A motor needs a permanent plate for its ratings, wiring data and serial number, readable for as long as the motor runs. It goes on a flat, painted aluminium band, 71 mm high, on the motor's side. Two blind holes for 1.6 mm drive rivets are already there, 71 mm apart along the band and 5.5 mm above its middle line. The rivet heads are 3 mm across. The band starts 19 mm before the first hole and runs on well past the second. Coolant spray and wiping with oily rags are normal; there is no load. Make 3,000 a year, with text that may differ from batch to batch.

The plate only has to lie flat, survive coolant and carry text, so it is 0.5 mm 5052-H32 sheet, cut by laser and lacquered. A blanking die would gain little on such a simple outline.

It measures 76 x 40 mm. The length follows from the rivets: 71 mm between them, plus 2.5 mm beyond each centre. The height leaves room for several lines and stays well inside the band.

The holes are 2 mm for 1.6 mm rivets. That play takes up small errors in the drilled pitch, and the 3 mm heads still cover each hole by 0.5 mm all round. The corners have a 1 mm radius, so that they don't catch a rag or a hand.

CAD program (build123d, mm):

```python
"""Rating plate."""

from math import cos, radians, sin
from build123d import *

PLATE_L = 76
PLATE_H = 40
PLATE_T = 0.5
RIVET_PITCH = 71
RIVET_D = 1.6


def polar(r, angle):
    return r * cos(radians(angle)), r * sin(radians(angle))


def ring_of(r, count, start=0):
    return [polar(r, start + 360 * k / count) for k in range(count)]


RIVET_HOLES = ring_of(RIVET_PITCH / 2, 2)

with BuildPart() as plate:
    with BuildSketch():
        RectangleRounded(PLATE_L, PLATE_H, 1)
        with Locations(RIVET_HOLES):
            Circle(RIVET_D / 2 + 0.2, mode=Mode.SUBTRACT)
    extrude(amount=PLATE_T)

result = plate.part
```
